This part holds the swinging housing of a chest-worn arm from below and ties it to the bracket above. Two a year, indoors.

Datum: swing axis; z = 0 at the housing's underside; +y to the chest, +x to the wearer's left.
- Chest plate: face of radius 270, at y 50; four M4 screws from behind at x ±16, z 2 and −25.
- Pivot: flange of 24 on z −12.5, spigot 8 × 4 below it, four M3 on 18. It stands still and takes the swing servo's torque, 2 N m at a stall.
- Housing: hub of 34 down to z −7. Two lugs reach radius 26, at 150 to 190° and 330 to 10° when straight ahead. Stop them at 30° right and 60° left, 380 N each.
- A round guard of radius 28 turns behind the housing, up to z 116; leave no finger gap.
- Upper bracket: socket 16.4 wide about x 4, from y 43.8 back, z 120 to 126.3.
- Wiring: 12 mm panel connector in the left side at y 27, z −29, its solder joints enclosed; a lid closes their pocket from below, with two M3 at x 0, y 15 and 46. The loom, two flat leads to the housing, leaves on the right through a strain relief bushing at y 36, z −7.5: hole 8 × 7.3, wall 1.6 at most.
- A hand's 150 N acts 68 mm ahead of the plate.

A hand bends this part with 150 × 68 = 10 N m, so I carry the load up to the other bracket instead of leaving it to the chest plate. A spine 21 mm wide and at least 20 deep rises behind the housing and ends in a 16 mm tenon. If it took the whole moment, a solid section would see about 7 MPa.

I print it in PETG on its side, so that the layers run along the spine and not across it.

The spine's front is hollow, radius 29.6, which leaves 1.6 mm to the guard at every angle. A cup round the pivot shuts in the lugs. Inside it two opposite stops, each 50° long, meet both lugs together, so the force is a couple and doesn't push the pivot sideways.

The floor is 7 mm thick across its middle 34 mm, and 2.5 under the cup's sides. Under it, the two gussets and a front wall form the connector's pocket.

The part in CadQuery (millimetres):

```python
"""Lower bracket."""

import math

import cadquery as cq

PLATE_R = 270
PLATE_T = 4
AXIS_AHEAD = 50
SWING_RIGHT, SWING_LEFT = -30, 60  # to the wearer's right the housing's rear corner comes up to the plate
PLAY = 0.3
FLANGE_T = 8
UPPER_Z = 120
LOWER_TOP, LOWER_T, LOWER_W, LOWER_FLANGE_W, LOWER_BOTTOM, LOWER_FLANGE_TOP = -12.5, 7, 34, 46, -39, 9
LOWER_SCREW_X, LOWER_SCREW_ZS, GUSSET_T = 16, (2, -25), 3
SPINE_LEFT = -4
SPINE_EDGE_R = 1
TENON_W = 16
TENON_T = 6
TENON_H = 6
TENON_X = SPINE_LEFT + TENON_W / 2
GUARD_R = 28
GUARD_GAP = 1.6
SPINE_R = GUARD_R + GUARD_GAP
CUP_R, CUP_TOP, CUP_FLOOR = 26.8, -1, 2.5  # a cup on the lower bracket shuts the stop's lugs in, under floor and guard
STOP_R0, STOP_R1, STOP_LUG_FROM, STOP_LUG_ARC, STOP_COUNT = 18, 26, 150, 40, 2
STOP_FROM, STOP_ARC = STOP_LUG_FROM + STOP_LUG_ARC + SWING_LEFT, 360 / STOP_COUNT - STOP_LUG_ARC - (SWING_LEFT - SWING_RIGHT)
PIVOT_SPIGOT_D = 8
PIVOT_PCD = 18
SOCKET_Y, SOCKET_Z = 27, -29  # the base connector
POCKET_FRONT = 11
POCKET_BOSS_D = 8
LOOM_Y = 36
LOOM_Z = -7.5
DUCT_W = 10
INSERT_DEEP = 6.6
M3_INSERT, M4_INSERT = 4, 5  # holes for heat-set inserts
M3_CLEAR = 3.4
M3_SINK = 6.8
GX_THREAD = 12  # thread, pitch 1 mm
GX_FLATS = 11  # across the thread's two flats
GX_FLANGE = 15  # flange diameter
RELIEF_HOLE = 8  # panel hole, diameter
RELIEF_FLATS = 7.3  # panel hole, across its two flats
RELIEF_PANEL = 1.6  # thickest panel; the thinnest is 0.8

LOWER_SCREWS = [(side * LOWER_SCREW_X, z) for z in LOWER_SCREW_ZS for side in (-1, 1)]
POCKET_INSERTS = [(0, y) for y in (POCKET_FRONT + POCKET_BOSS_D / 2, AXIS_AHEAD - FLANGE_T / 2)]


def sector(inner, outer, start, arc):
    def at(radius, share):
        angle = math.radians(start + share * arc)
        return radius * math.cos(angle), radius * math.sin(angle)

    return (
        cq.Workplane("XY", origin=(0, 0, LOWER_TOP))
        .moveTo(*at(inner, 0))
        .lineTo(*at(outer, 0))
        .threePointArc(at(outer, 0.5), at(outer, 1))
        .lineTo(*at(inner, 1))
        .threePointArc(at(inner, 0.5), at(inner, 0))
        .close()
    )


face, under, behind = AXIS_AHEAD - FLANGE_T, LOWER_TOP - LOWER_T, AXIS_AHEAD + FLANGE_T
shoulder, tenon, left, right = UPPER_Z - PLAY, AXIS_AHEAD - TENON_T, -LOWER_W / 2, LOWER_W / 2

bracket = (
    cq.Workplane("XY", origin=(0, -STOP_R1 - 1, under))
    .box(LOWER_W, face + STOP_R1 + 1, LOWER_T, centered=(True, False, False))
    .edges("|Z and <Y")
    .fillet(10)
)
flange = (
    cq.Workplane("XZ", origin=(0, face, (LOWER_BOTTOM + LOWER_FLANGE_TOP) / 2))
    .rect(LOWER_FLANGE_W, LOWER_FLANGE_TOP - LOWER_BOTTOM)
    .extrude(-2 * FLANGE_T)
    .edges("|Y")
    .fillet(4)
)
bracket = bracket.union(flange)

# the cup round the stop, and the spine's foot
cup_h = CUP_TOP - LOWER_TOP + CUP_FLOOR
cup = (
    cq.Workplane("XY", origin=(0, 0, LOWER_TOP - CUP_FLOOR))
    .circle(SPINE_R)
    .extrude(cup_h)
    .union(
        cq.Workplane("XY", origin=(0, 0, LOWER_TOP - CUP_FLOOR))
        .box(LOWER_W, face, cup_h, centered=(True, False, False))
    )
)
bracket = bracket.union(cup).cut(
    cq.Workplane("XY", origin=(0, 0, LOWER_TOP)).circle(CUP_R).extrude(-LOWER_TOP)
)

# its hollow face follows the guard
spine = (
    cq.Sketch()
    .polygon([(SPINE_LEFT, 0), (right, 0), (right, behind), (SPINE_LEFT, behind), (SPINE_LEFT, 0)])
    .circle(SPINE_R, mode="s")
    .vertices("not >Y")
    .fillet(SPINE_EDGE_R)
)
bracket = bracket.union(
    cq.Workplane("XY", origin=(0, 0, CUP_TOP)).placeSketch(spine).extrude(shoulder - CUP_TOP)
)
bracket = bracket.union(
    cq.Workplane("XY", origin=(TENON_X, tenon, shoulder))
    .box(TENON_W, behind - tenon, TENON_H + PLAY, centered=(True, False, False))
    .faces(">Z")
    .edges()
    .chamfer(1)
)

for x in (-LOWER_W / 2, LOWER_W / 2 - GUSSET_T):  # gussets, and the sides of the connector's pocket
    bracket = bracket.union(
        cq.Workplane("YZ", origin=(x, 0, 0))
        .polyline([(-STOP_R0, under), (POCKET_FRONT, LOWER_BOTTOM), (face, LOWER_BOTTOM), (face, under)])
        .close()
        .extrude(GUSSET_T)
    )
for width, depth in ((LOWER_W, GUSSET_T), (POCKET_BOSS_D, POCKET_BOSS_D)):  # its front wall
    bracket = bracket.union(
        cq.Workplane("XY", origin=(0, POCKET_FRONT, LOWER_BOTTOM))
        .box(width, depth, under - LOWER_BOTTOM, centered=(True, False, False))
    )
for k in range(STOP_COUNT):  # the swing's stops
    bracket = bracket.union(
        sector(STOP_R0, CUP_R + 1, STOP_FROM + k * 360 / STOP_COUNT, STOP_ARC).extrude(CUP_TOP - LOWER_TOP)
    )

bracket = bracket.cut(
    cq.Workplane("XY", origin=(0, AXIS_AHEAD + PLATE_R, 0)).circle(PLATE_R).extrude(2 * UPPER_Z, both=True)
)
bracket = bracket.cut(
    cq.Workplane("XZ", origin=(0, AXIS_AHEAD + PLATE_T, 0))
    .pushPoints(LOWER_SCREWS)
    .circle(M4_INSERT / 2)
    .extrude(PLATE_T + FLANGE_T - 1)
)
bracket = bracket.cut(
    cq.Workplane("XY", origin=(0, 0, LOWER_BOTTOM))
    .pushPoints(POCKET_INSERTS)
    .circle(M3_INSERT / 2)
    .extrude(INSERT_DEEP)
)
bracket = (
    bracket.copyWorkplane(cq.Workplane("XY", origin=(0, 0, LOWER_TOP)))
    .pushPoints([(0, 0)])
    .cskHole(PIVOT_SPIGOT_D + 0.2, PIVOT_SPIGOT_D + 1.2, 90, depth=LOWER_T)
)
bracket = (  # countersunk, so that the servo's torque finds no play
    bracket.copyWorkplane(cq.Workplane("YX", origin=(0, 0, under)))
    .polarArray(PIVOT_PCD / 2, 45, 360, 4)
    .cskHole(M3_CLEAR, M3_SINK, 90, depth=LOWER_T)
)

# GX12 panel hole, with two flats against turning
socket_hole = cq.Sketch().circle((GX_THREAD + PLAY) / 2).rect(GX_FLANGE, GX_FLATS + PLAY, mode="i")
bracket = bracket.cut(
    cq.Workplane("YZ", origin=(right - GUSSET_T, SOCKET_Y, SOCKET_Z)).placeSketch(socket_hole).extrude(GUSSET_T)
)
bracket = bracket.cut(  # the loom's duct
    cq.Workplane("XY", origin=(left + RELIEF_PANEL, LOOM_Y, under))
    .box(SPINE_LEFT - left - RELIEF_PANEL, DUCT_W, CUP_TOP - RELIEF_PANEL - under, centered=(False, True, False))
)
strain_relief_hole = cq.Sketch().circle(RELIEF_HOLE / 2).rect(RELIEF_FLATS, 2 * RELIEF_HOLE, mode="i")
bracket = bracket.cut(
    cq.Workplane("YZ", origin=(left, LOOM_Y, LOOM_Z)).placeSketch(strain_relief_hole).extrude(RELIEF_PANEL)
)

result = bracket
```
